An outer case for a refrigerated benchtop centrifuge covers mains and cooling parts and is wiped with 70% ethanol; 3,000 a year. In mm from rotor axis and bench, it meets a 295×480 plinth at z 40 (y -205 to 275), a steel frame at z 225, M4 threads in the chassis sides at y -110 and 170, z 52, a 244 wide control panel sloped 47° up to y -138, z 228, and a 244 wide rear plate at y 266.5 up to z 240. Its top passes a 186 gasket, hinge lugs (±106, 110), 2.3 spring legs (±77, 117.5) and 3 mm hooks (±113.8, -121 to -77), the lid reaches 23 above its hinge at z 237 and opens past upright, pipes behind it reach z 245, a key enters on the right at y -122, z 209, and the condenser draws air from both sides near y 195.

So many openings in one shell, 3,000 times a year, call for injection moulding. Flame-retardant PC-ABS suits a case round mains parts. The main wall is 3 mm with 1° of draft, and slides form the side vents and holes.

The deck's top lies at 228 mm, so its 3 mm rest on the frame at 225. Behind y = 142 the case rises to 260 mm to cover the pipes. The open lid stands in front of that step, as at the step's height its top lies only 24 mm behind the hinge at y = 110.

A rim 1 mm high round each 5.2 mm hook slot keeps a spill on the deck from running in there. The two hinge openings, 6.5 by 18 mm, and the two 4.4 mm spring holes have no rim, so a spill that reaches them does run in, and no bare live part may lie beneath them. Ten vents a side, 3.5 mm wide and 100 mm long, pass air but no finger. The screw holes are 5.5 mm, which takes up the scatter of a bent chassis. Two ribs trap the rear plate's top edge against the rear wall, so it needs no screws there.

The model, in CadQuery:

```python
"""Housing."""

import math
import cadquery as cq


def tan(angle):
    return math.tan(math.radians(angle))


def polar(radius, angle):
    return radius * math.cos(math.radians(angle)), radius * math.sin(math.radians(angle))


SIDES = (1, -1)
WIDTH, FRONT, REAR, HEIGHT = 295, -205, 275, 260
WALL, DRAFT, CORNER, BOW = 3, 1, 20, 820
SEAM = 40
DECK = 228
BROW, SLOPE = -138, 47  # where the sloping panel meets the deck, and its angle
PANEL_HALF = 122
PANEL_TOP = -2
SEAM_DRAFT = 0.8
GAP = 0.5
LEDGE_X, LEDGE_Y, LEDGE_SLOPE, LEDGE_END = 140, -45, 3, 98  # the side walls end on a slope that crosses the deck
HUMP = 142  # the rear bay rises to the lid's height from here
VENT_Y, VENT_Z, VENTS, VENT = 195, 135, 10, (3.5, 100)  # side vents
PANEL = cq.Plane((0, BROW, DECK), (1, 0, 0), (0, *polar(1, 90 + SLOPE)))
FRAME_T = 2.5
LOOSE = 5.5
TOP = DECK - WALL
BACK = 266.5
BOWL_R = 93
HINGE_Y = 110
LUG_X = 104.9
SPRING_R = 7.5
SPRING_X = (77, 103)
LOCK = cq.Plane((0, -122, 209), (0, 1, 0), (1, 0, 0))
SHOULDER = 112.3
HOOK_T = 3
SLOT_X, HOOK_SLOT, SLOT_Y = SHOULDER + HOOK_T / 2, 5.2, (-121, -77)


def on_wall(side, y, z):
    """A place on the housing's leaning side."""
    return (side * (WIDTH / 2 - (z - SEAM) * tan(DRAFT)), y, z)


HOUSING_SCREWS = [on_wall(s, y, 52) for s in SIDES for y in (-110, 170)]
RELEASE = on_wall(1, LOCK.origin.y, LOCK.origin.z)  # the key reaches the lock shaft here


def bowed(plane, half, front, rear, bow):
    """A plan with a bowed front."""
    corner = front + bow - math.sqrt(bow ** 2 - half ** 2)
    return (
        plane.moveTo(half, corner)
        .lineTo(half, rear)
        .lineTo(-half, rear)
        .lineTo(-half, corner)
        .threePointArc((0, front), (half, corner))
        .close()
    )


def rib(root, tip, *corners):
    """A moulded rib through corners (y, z), which thins from the height of its root to that of its tip."""
    taper = (
        cq.Workplane("XZ")
        .polyline([(-1.1, root), (1.1, root), (0.8, tip), (-0.8, tip)])
        .close()
        .extrude(WIDTH, both=True)
    )
    return cq.Workplane("YZ").polyline(corners).close().extrude(2, both=True).intersect(taper)


def hull(inset=0):
    """The case's outer form above the plinth; with an inset, the room inside it."""
    form = bowed(
        cq.Workplane("XY", origin=(0, 0, SEAM)), WIDTH / 2 - inset, FRONT + inset, REAR - inset, BOW - inset
    ).extrude(HEIGHT - inset - SEAM, taper=DRAFT)
    form = form.cut(cq.Workplane(PANEL).workplane(offset=-inset).rect(600, 600).extrude(300))
    form = (
        form.edges()
        .filter(lambda e: abs(e.Center().x) > LEDGE_X - inset and e.BoundingBox().zlen > 50)
        .fillet(CORNER - inset)
    )
    form = (
        form.faces(cq.selectors.ParallelDirSelector(PANEL.zDir))
        .edges("not >Z")
        .fillet(1 if inset else 2.5)
    )

    deck, hump = DECK - inset, HUMP + inset
    ridge = [] if inset else [(LEDGE_Y, DECK), (LEDGE_END, DECK + (LEDGE_END - LEDGE_Y) * tan(LEDGE_SLOPE)), (LEDGE_END + 5, DECK)]
    lid_bay = (  # the lid's bay
        cq.Workplane("YZ")
        .polyline([(FRONT, deck), *ridge, (hump, deck), (hump + 3, HEIGHT + 10), (FRONT, HEIGHT + 10)])
        .close()
        .extrude(WIDTH, both=True)
    )
    form = form.cut(lid_bay).edges(">Z").fillet(8 - inset)

    between = (  # the deck between the ridges
        cq.Workplane("XZ", origin=(0, HUMP - 10, 0))
        .polyline([(-LEDGE_X, DECK), (LEDGE_X, DECK), (LEDGE_X + 1, HEIGHT), (-LEDGE_X - 1, HEIGHT)])
        .close()
        .extrude(200)
    )
    form = form.cut(between)

    ledge = cq.Plane((0, LEDGE_Y, deck), (1, 0, 0), (0, -1, -tan(LEDGE_SLOPE)))
    for s in SIDES:  # ledges beside its front
        form = form.cut(
            cq.Workplane(ledge)
            .polyline([(s * (LEDGE_X - inset), 0), (s * WIDTH, 0), (s * WIDTH, 20), (s * (LEDGE_X - inset - 1), 20)])
            .close()
            .extrude(120)
        )
    return form


def panel_bay(gap):
    """The room that the front panel takes out of the case."""
    half = [PANEL_HALF + gap - (z - SEAM) * tan(SEAM_DRAFT) for z in (0, HEIGHT)]
    top = cq.Plane(PANEL.toWorldCoords((0, PANEL_TOP + gap, 0)), (1, 0, 0), PANEL.yDir)
    return (
        cq.Workplane("XZ", origin=(0, BROW + 8, 0))
        .polyline([(-half[0], 0), (half[0], 0), (half[1], HEIGHT), (-half[1], HEIGHT)])
        .close()
        .extrude(100)
        .cut(cq.Workplane(top).rect(600, 600).extrude(300))
    )


def rear_bay():
    """The housing's opening for the rear panel."""
    return (
        cq.Workplane("XZ", origin=(0, BACK - 5, 0))
        .polyline([(-118, 0), (118, 0), (114, 232), (-114, 232)])
        .close()
        .extrude(-30)
        .edges("|Y and >Z")
        .fillet(8)
    )


hook_slots = [(s * SLOT_X, sum(SLOT_Y) / 2) for s in SIDES]
slot_length = SLOT_Y[1] - SLOT_Y[0]

# a rim round each hook slot keeps spills out
rims = (
    cq.Workplane("XY", origin=(0, 0, DECK))
    .pushPoints(hook_slots)
    .placeSketch(cq.Sketch().rect(9.5, slot_length + 5).vertices().fillet(2))
    .extrude(1, taper=10)
)
housing = hull().union(rims).cut(hull(WALL)).cut(panel_bay(GAP)).cut(rear_bay())

deck_plane = cq.Workplane("XY", origin=(0, 0, DECK))
housing = housing.cut(deck_plane.circle(BOWL_R).extrude(-WALL))
housing = housing.cut(  # for the hinge lugs
    deck_plane.pushPoints([(s * (LUG_X + (FRAME_T - 2) / 2), HINGE_Y) for s in SIDES])
    .rect(FRAME_T + 4, 18)
    .extrude(-WALL)
)
housing = housing.cut(
    deck_plane.pushPoints([(s * SPRING_X[0], HINGE_Y + SPRING_R) for s in SIDES])
    .circle(2.2)
    .extrude(-WALL)
)

# for the hooks
flare = 2 * (2 * WALL) * tan(1)
housing = housing.cut(
    cq.Workplane("XY", origin=(0, 0, TOP + 2 * WALL))
    .pushPoints(hook_slots)
    .rect(HOOK_SLOT + flare, slot_length + flare)
    .extrude(-2 * WALL, taper=1)
)

housing = housing.cut(
    cq.Workplane("YZ", origin=(0, VENT_Y, VENT_Z))
    .rarray(9, 1, VENTS, 1)
    .slot2D(VENT[1], VENT[0], 90)
    .extrude(WIDTH, both=True)
)

for place in HOUSING_SCREWS:
    housing = housing.cut(cq.Workplane("YZ", origin=place).circle(LOOSE / 2).extrude(5, both=True))
housing = housing.cut(cq.Workplane("YZ", origin=RELEASE).circle(5).extrude(5, both=True))

# ribs that back the rear panel's top edge
backing = rib(HEIGHT, 232, (-8, HEIGHT - 2), (-7.5, 233), (-2.3, 233), (-0.3, 237), (-0.2, 242), (2.5, 242), (2.5, 254), (-1, HEIGHT - 2))
for x in (-80, 80):
    housing = housing.union(backing.translate((x, BACK, 0)))

result = housing
```
